Keep water off the head of a steel socket screw that holds down the bonnet of an epoxy-coated iron water valve.

- Recess: a round counterbore, open at the top, cut to 19 mm and 18.5 mm over its coat. Its mouth is 14.5 mm above the seat under the screw's head.
- Screw: M10, central in the recess and already tight. Its head is 16 mm across and 10 mm high, with an 8 mm hexagon socket 5.5 mm deep.
- Water: drips and condensation from above. None may stand in the recess or the socket. The joint below has its own gasket, so no line pressure arrives.
- Surroundings: a plant room, with the valve body at 0 to 80 °C.
- Loads: none beyond its own weight and the metal's expansion.
- Fitting: after the valve's pressure test, with the valve upright.
- Service: a fitter must be able to clear it out with hand tools and use the hexagon key again.
- Quantity: 12,000 a year.

Water must find no hollow round the screw's head, yet a fitter has to reach the socket again. I therefore fill the whole recess with silicone, poured in place over the tightened head. It needs no mould, because the counterbore and the screw shape it, and it levels itself while the valve stands upright.

- **Outside:** 19 mm across and 14.5 mm high, drawn to the bare counterbore. The coat takes 0.25 mm a side. The top finishes level with the mouth, so no puddle can stand there.
- **Round the head:** the silicone fills the gap, which is (18.5 - 16) / 2 = 1.25 mm over the coat. A cap across the mouth alone would leave this gap empty, and any leak would collect there unseen.
- **Over the head:** 14.5 - 10 = 4.5 mm of cover.
- **In the socket:** a hexagonal plug, 8 mm across flats and 5.5 mm deep, keeps water out of the key's seat.

Silicone stays rubbery at 80 °C and follows the metal's expansion. It sticks to the coated wall and is soft enough to pick out.

CAD program (FreeCAD, mm):

```python
"""Screw seal."""

import math

import FreeCAD as App
import Part
from FreeCAD import Vector

SCREW_D = 10
COUNTERBORE = 19
HEAD_D, HEAD_H, HEAD_KEY = 16, 10, 8
BONNET_SCREW = 25
BOSS_H = 23
SCREW_SEAT = 8.5


def level(part, z):
    return [e for e in part.Edges if abs(e.BoundBox.ZMin - z) + abs(e.BoundBox.ZMax - z) < 0.01]


def make_screw(length):
    head = Part.makeCylinder(HEAD_D / 2, HEAD_H)
    head = head.makeChamfer(0.9, level(head, HEAD_H))
    shank = Part.makeCylinder(SCREW_D / 2, length, Vector(0, 0, -length))
    shank = shank.makeChamfer(0.6, level(shank, -length))

    corner_r = HEAD_KEY / 2 / math.cos(math.radians(30))
    corners = [
        Vector(corner_r * math.cos(math.radians(60 * i)), corner_r * math.sin(math.radians(60 * i)), HEAD_H)
        for i in range(6)
    ]
    socket = Part.Face(Part.makePolygon(corners + corners[:1])).extrude(Vector(0, 0, -5.5))
    return head.fuse(shank).removeSplitter().cut(socket)


seal = Part.makeCylinder(COUNTERBORE / 2, BOSS_H - SCREW_SEAT)
seal = seal.cut(make_screw(BONNET_SCREW)).removeSplitter()

result = seal
Part.show(result)
```
